This carrier rides on the back of a moving crane bridge, takes the moving end of a cable chain and holds a position sensor. Its datum is the middle of the bridge beam's rear face, at the beam's underside. The beam has a T-slot 30 mm up for M5 nuts. The chain runs 16 mm behind the face; its fixed end is seated 41.5 mm below the datum, and its links bend to no less than 18 mm radius between centrelines. The moving end piece has two M3 holes 7 mm apart. The sensor is a fork that must straddle the position tabs on a fixed lip, but clear the lip itself. The lip's middle is 31.25 mm behind the face and its top is 31 mm down; the tabs stand 8 mm higher, and the fork's slot is 9 mm deep. The sensor has two M3 holes 19 mm apart, 17 mm above its fork tips, and its slot's middle is 7 mm from its seat. A junction block with M3 threads 24 mm apart rides along too. Loads are a few newtons, indoors; 40 a year.

Three light items must sit at set distances from one face, so a single bent strip does the job: 1.5 mm 5052, 44 mm wide, laser-cut with all its holes before bending.

The web rises 40 mm up the beam and takes two M5 screws, 24 mm apart, at the slot's height. The shelf runs out level with the beam's underside. That seats the moving chain end 43 mm above the fixed one, more than the 36 mm that two bend radii need. The junction block goes on the same shelf, further out.

The outer flange turns down 39.75 mm behind the beam. Its inner face is then 7 mm beyond the lip's middle, which centres the sensor's slot on the lip. The sensor's holes lie 12 mm down, so its fork tips end 2 mm above the lip and only the taller position tabs enter.

The model, in CadQuery:

```python
"""Bridge arm."""

import cadquery as cq

GRID = 20
HALF = GRID / 2
CLEAR = {2: 2.4, 3: 3.4, 4: 4.5, 5: 5.5, 8: 9}  # clearance holes, ISO 273 medium
SHEET = 1.5
BEND_R = 1.5
TRUCK_Z = 24
FORK_W = 28
IDLER_L = FORK_W + 5
TROUGH_LIP = 12
TROUGH_LIFT = 1
CHAIN_W = 14
CHAIN_FIX = (7, 14)
CHAIN_CLEAR, LANE_TO_LIP = 2.5, 16  # from the end of a wheel's axle, 6.5 behind the face, to the chain's side, and from the chain's middle to the lip's outside
RUNWAY_LANE = IDLER_L / 2 - HALF + CHAIN_CLEAR + CHAIN_W / 2
SENSOR_FIX = 9.5
SENSOR_HOLE_Y = 17
SENSOR_MID = 7
SENSOR_CLEAR = 2
BRIDGE_ARM = dict(
    wide=44,
    up=40,
    screw=5,
    screw_x=12,
    screw_z=30,
    trough=(0, TROUGH_LIFT - TRUCK_Z - GRID),  # place of the fixed channel whose outer wall is the lip, out and up from the datum
    lane=RUNWAY_LANE,
    junction_y=RUNWAY_LANE + 15,
)
JUNCTION_FIX = 12


def arm_plan(wide, trough, lane, junction_y):
    """An arm's sizes that follow from its trough: the sensor straddles the tabs on the lip, and the chain's moving end lies over its fixed one."""
    out, up = trough
    sensor_z, chain_y = up + TROUGH_LIP + SENSOR_CLEAR, out + lane
    holes = [(side * JUNCTION_FIX, junction_y) for side in (-1, 1)] + [(x - wide / 2, chain_y) for x in CHAIN_FIX]
    return chain_y + LANE_TO_LIP + SENSOR_MID + SHEET / 2, 5 - sensor_z - SENSOR_HOLE_Y, sensor_z, holes


def arm(wide, up, screw, screw_x, screw_z, trough, lane, junction_y):
    """Takes the moving end of an energy chain, and holds the position sensor astride the tabs on the lip"""
    reach, down, sensor_z, holes = arm_plan(wide, trough, lane, junction_y)
    near = cq.selectors.NearestToPointSelector
    outline = [
        (0, up),
        (0, 0),
        (reach - SHEET, 0),
        (reach - SHEET, -down),
        (reach, -down),
        (reach, SHEET),
        (SHEET, SHEET),
        (SHEET, up),
    ]
    section = (
        cq.Workplane("YZ")
        .polyline(outline)
        .close()
        .extrude(wide / 2, both=True)
        .edges(near((0, SHEET, SHEET)) + near((0, reach - SHEET, 0)))
        .fillet(BEND_R)
        .edges(near((0, 0, 0)) + near((0, reach, SHEET)))
        .fillet(BEND_R + SHEET)
    )
    screws = (
        cq.Workplane("XZ")
        .pushPoints([(side * screw_x, screw_z) for side in (-1, 1)])
        .circle(CLEAR[screw] / 2)
        .extrude(-SHEET)
    )
    fixings = cq.Workplane("XY").pushPoints(holes).circle(CLEAR[3] / 2).extrude(SHEET)
    sensor = (
        cq.Workplane("XZ", origin=(0, reach, 0))
        .pushPoints([(side * SENSOR_FIX, sensor_z + SENSOR_HOLE_Y) for side in (-1, 1)])
        .circle(CLEAR[3] / 2)
        .extrude(SHEET)
    )
    return section.cut(screws).cut(fixings).cut(sensor)


result = arm(**BRIDGE_ARM)
```
